Fine dust must not slip past the filter tray of a vacuum robot's bin. Design the soft rim that closes the gap round the tray.

- Tray: ABS plate 1.7 mm thick, its top level with the tub's rim, its edge 2.2 mm inside the tub's wall all round. The rim stays on the tray for life.
- Tub: smooth ABS wall, almost upright. At the rim its mouth is 201.3 mm wide inside. The rear arc has a radius of 141.6 mm, and the front wall's inner face lies 72.4 mm behind the arc's centre. The two front corners are cut by 8.3 mm along the front and 7.3 mm along the sides. Eight ribs inside carry the tray at its height.
- Lid: meets the tub at the rim plane, and its inner wall continues the tub's upward. It swings down onto the closed bin.
- Pressure: up to 2,000 Pa.
- The user pushes the tray in and pulls it out by hand at every emptying, with less than 35 N.
- The gap must close along straight sides, cut corners and a long rear arc alike.
- Yearly need: 100,000.

A loose ring could be lost or put back twisted, so the rim is moulded straight onto the tray's edge, in soft TPE of 40 Shore A. The edge is plain and only the bond holds the rim, so the TPE must be a grade made to bond to ABS.

A seal that pressed over its whole height would be hard to push in. This one touches only at a crest, 0.4 mm larger than the mouth. Below the crest it tapers by 25°, so its foot enters with 0.4 mm to spare. I expect it to let go at about 28 N, which is to be tested.

The crest lies exactly where tub and lid meet. It presses on both walls and so also closes the joint between them. Above it a thin lip rises 2 mm, leaning in by 14° to let the lid slide down over it. The lip is 1.2 mm thick at its root and about 0.6 mm at its top, so it yields easily.

The section is the same all round, so corners and arc seal like the straight sides.

The model, in build123d:

```python
"""Tray seal. A soft rim moulded onto the tray.

The tub's rim plane is z = 54; x = y = 0 is the centre of the rear arc, and the front is toward -y.
"""

from math import radians, sin, tan
from build123d import *

RIB_DRAFT = 0.6
Z_UNDER = 12
BIN_Y = 71
BIN_X, R_BIN, BIN_CHAMFER, Z_TUB, BIN_WALL = 102, 143, (9, 8), 54, 1.8


def outline(*corners):
    """A sketch through corners (x, y) or (x, y, radius)."""
    ends, edges = [], []
    for k, corner in enumerate(corners):
        at, r = Vector(*corner[:2]), corner[2] if len(corner) > 2 else 0
        a, b = ((Vector(*corners[(k + step) % len(corners)][:2]) - at).normalized() for step in (-1, 1))
        half = radians(a.get_angle(b)) / 2
        ends.append((at + a * (r / tan(half)), at + (a + b).normalized() * (r / sin(half) - r), at + b * (r / tan(half))) if r else (at, None, at))
    for (start, middle, end), following in zip(ends, ends[1:] + ends[:1]):
        if middle is not None:
            edges.append(Edge.make_three_point_arc(start, middle, end))
        if (following[0] - end).length > 1e-6:
            edges.append(Edge.make_line(end, following[0]))
    return Face(Wire(edges))


def disc(x, y, d):
    return Face(Wire.make_circle(d / 2, Plane((x, y, 0))))


def symmetric(*corners):
    """A sketch from the corners of its left half."""
    return outline(*corners, *((-c[0], *c[1:]) for c in corners[::-1]))


def prism(face, z0, z1, draft=0, on=Plane.XY):
    """The sketch, true to size at z0, extruded to z1; it narrows by the draft on the way."""
    solid = Solid.extrude(face.translate((0, 0, z0)), (0, 0, z1 - z0))
    if draft:
        walls = [f for f in solid.faces() if abs(f.normal_at().Z) < 0.5]
        solid = solid.draft(walls, Plane((0, 0, z0), z_dir=(0, 0, z1 - z0)), draft)
    return solid if on is Plane.XY else solid.moved(on.location)


def pad(faces, z0, z1, draft=0, on=Plane.XY, mode=Mode.ADD):
    """Extrudes one sketch or several into the part that is being built."""
    add([prism(face, z0, z1, draft, on) for face in (faces if isinstance(faces, list) else [faces])], mode=mode)


def pocket(faces, z0, z1, draft=0, on=Plane.XY):
    pad(faces, z0, z1, draft, on, Mode.SUBTRACT)


def tub_grow(z):
    """How much wider than at its foot the tub is at height z."""
    return (z - Z_UNDER) * tan(radians(RIB_DRAFT))


def bin_plan(grow=0):
    x, y, (cx, cy), k = BIN_X + grow, BIN_Y - grow, BIN_CHAMFER, 0.55 * grow
    return (symmetric((x - cx - k, y), (x, y + cy + k), (x, 200)) & disc(0, 0, 2 * (R_BIN + grow))).face()


Z_TRAY = Z_TUB - 1.7
SEAL_W, SEAL_SQUEEZE, SEAL_LEAD = 2.2, 0.4, 25


def tray_plan(grow):
    return bin_plan(tub_grow(Z_TRAY) - BIN_WALL + grow)


with BuildPart() as p:
    pad(tray_plan(SEAL_SQUEEZE), Z_TUB, Z_TRAY, SEAL_LEAD)
    pad(tray_plan(SEAL_SQUEEZE), Z_TUB, Z_TUB + 2, 14)
    pocket(tray_plan(-SEAL_W), Z_TRAY, Z_TUB)
    pocket(tray_plan(-0.8), Z_TUB, Z_TUB + 2, -2)

result = p.part
```
